To uncouple a rail tractor, a worker gives a T-handle a quarter turn. This part turns with the handle's shaft and raises a spring-loaded locking pin by the flange of its cap.

From the shaft's axis:
- The shaft ends in an 8 mm square, 2.0 mm long, its sides upright and level at rest, with an M5 screw and washer to clamp the part against a shoulder.
- The flange's underside is 9.5 mm above the axis with the pin down. The flange is 52 mm across; its centre lies 14 mm to the side, and 16 mm ahead of the shoulder.
- Lift: 20 mm at least. The pin hits its own stop at 24.5 mm.
- The spring pushes down with 10 N at first and 23 N at the top.
- The handle has its own stops at 0° and 90°.
- After 90° the pin must stay up with no hand on the handle.
- Damp, no regular greasing. 200 a year.

Holding without a catch means going past dead centre. The arm starts 80° from upright and ends 10° beyond it, so the spring itself keeps it there, against the handle's stop: 23 N at 5 mm from the axis.

The arm is 29 mm long with a round tip of 4 mm radius. At the end of the turn the tip's top stands at 29 x cos 10° + 4 = 32.6 mm, which lifts the flange by 23 mm. At dead centre it lifts 23.5 mm, still 1 mm short of the pin's stop. At rest the tip is about 0.5 mm clear of the flange, so the pin can seat fully.

The round hub has a radius of 8.5 mm and passes under the flange. The square hole is 8.15 mm. The sheet is 2.28 mm thick, a little more than the square is long, so the washer clamps the lever and not the shaft. Mild steel stands the rubbing. It is laser cut, tumbled to round the edge that slides, then zinc plated.

The model, in CadQuery:

```python
"""Release lever. It lies under the hitch cap; x is up"""

import math

import cadquery as cq

SHEET = 2.28
RELEASE_SQUARE = 8
RELEASE_TURN = 90
RELEASE_ARM = 29
RELEASE_PAST = 10


def polar(radius, degrees):
    angle = math.radians(degrees)
    return radius * math.cos(angle), radius * math.sin(angle)


arm = (
    cq.Workplane("XY")
    .pushPoints([polar(RELEASE_ARM / 2, RELEASE_PAST - RELEASE_TURN)])
    .slot2D(RELEASE_ARM + 8, 8, RELEASE_PAST - RELEASE_TURN)
    .extrude(SHEET)
)
square = (
    cq.Workplane("XY")
    .rect(RELEASE_SQUARE + 0.15, RELEASE_SQUARE + 0.15)
    .extrude(SHEET)
)
lever = cq.Workplane("XY").circle(8.5).extrude(SHEET).union(arm).cut(square)

result = lever
```
